We need a bracket at the edge of a robot's turning floor. It holds the clamp of a 38 mm cable bundle and screens the bundle from the side.

Datum: the front one of two M8 threads in raised pads, at pad height. The second thread is 90 mm to the rear. The floor's edge runs parallel to them, 26 mm outboard.

The clamp is a block 72 × 24 mm. It sits on an upright face that looks inboard, 30 mm outboard of the threads. Its centre is 22 mm forward of the datum and 112 mm up. Its two M6 screws are 56 mm apart and reach 7 mm past the block. The bundle leaves upward and forward, 40° off plumb, so the line of screws is square to that.

Allow for a 200 N pull at the clamp. Indoor use, with dust. 60 a year.

One plate with a single bend gives both the foot and the upright, so it is laser-cut from 6 mm S235, bent to a 6 mm inside radius and powder-coated. A casting or a weldment would add work for nothing.

The thickness comes from the clamp: 6 mm gives the M6 screws a full diameter of thread, so no nuts are needed on the outboard side. The threads lie on a line that slopes 40°, so the clamp lies along the bundle.

The foot is 126 mm wide, with two 9 mm holes. Above the bend the plate narrows to 58 mm, then widens into a band about 80 mm high that runs rearward past the clamp as the screen. At the narrow place 200 N acts on a 76 mm lever: 15,200 N mm / 348 mm³ = 44 MPa, which S235 carries easily. The outer corners are rounded where cables and hands pass.

CAD program (OpenSCAD, mm):

```openscad
// Cable guard. The brief's datum, the front M8 thread at pad height, lies at (-150, 36, 0); forward is -x, inboard +y and up +z.
// GUARD_Y and the y of GUARD_SPOTS count from the axis on which the floor turns.

$fn = 96;
eps = 0.01;

CLEAR_M8 = 9;
THICK = 6;
BEND_R = 6;

SADDLE_SPAN = 56;
SADDLE_THREAD = 6;

GUARD_SPOTS = [[-150, -315], [-60, -315]];

GUARD_Y = -351;
GUARD_X = [-168, -42];
GUARD_FOOT = 51;
GUARD_LIP = 36;
GUARD_SADDLE = [-172, 112];  // on the upright; the harness leaves it so far off plumb
GUARD_SLOPE = 40;

root = BEND_R + THICK;

function unit(v) = v / norm(v);

// The arc that rounds corner p between its neighbours a and b.
function corner(a, p, b, radius) =
    let (
        ua = unit(a - p),
        ub = unit(b - p),
        half = acos(ua * ub) / 2,
        reach = radius / tan(half),
        centre = p + unit(ua + ub) * radius / sin(half),
        from = p + ua * reach - centre,
        to = p + ub * reach - centre,
        sweep = (180 - 2 * half) * sign(cross(from, to)),
        steps = ceil($fn * abs(sweep) / 360)
    )
    [for (k = [0 : steps])
        let (t = sweep * k / steps)
        centre + [from[0] * cos(t) - from[1] * sin(t), from[0] * sin(t) + from[1] * cos(t)]];

// A profile through [u, v] or [u, v, corner radius].
module outline(points) {
    n = len(points);
    xy = [for (p = points) [p[0], p[1]]];
    polygon([for (i = [0 : n - 1])
        each len(points[i]) == 3
            ? corner(xy[(i + n - 1) % n], xy[i], xy[(i + 1) % n], points[i][2])
            : [xy[i]]]);
}

module foot() {
    linear_extrude(THICK)
        difference() {
            outline([
                [GUARD_X[0], root], [GUARD_X[1], root],
                [GUARD_X[1], GUARD_FOOT, 6], [GUARD_X[0], GUARD_FOOT, 6]
            ]);
            for (spot = GUARD_SPOTS)
                translate([spot[0], spot[1] - GUARD_Y])
                    circle(d = CLEAR_M8);
        }
}

// The bend of an angle bracket whose foot lies on z = 0 toward +y and whose upright stands on y = 0.
module bend_between(start, end) {
    translate([start, 0, 0])
        rotate([90, 0, 90])
            linear_extrude(end - start)
                outline([
                    [0, 0, root], [root + eps, 0], [root + eps, THICK],
                    [THICK, THICK, BEND_R], [THICK, root + eps], [0, root + eps]
                ]);
}

module upright() {
    translate([0, THICK, 0])
        rotate([90, 0, 0])
            linear_extrude(THICK)
                difference() {
                    outline([
                        [GUARD_X[0], root], [GUARD_X[1], root],
                        [GUARD_X[1], GUARD_LIP, 4], [-110, GUARD_LIP, 8],
                        [-110, 70, 12], [12, 70, 8], [12, 146, 8],
                        [-150, 150, 8], [-228, 122, 10], [GUARD_X[0], GUARD_LIP]
                    ]);
                    translate(GUARD_SADDLE)
                        for (turn = [0, 180])
                            rotate(GUARD_SLOPE + turn)
                                translate([SADDLE_SPAN / 2, 0])
                                    circle(d = SADDLE_THREAD);
                }
}

union() {
    foot();
    bend_between(GUARD_X[0], GUARD_X[1]);
    upright();
}
```
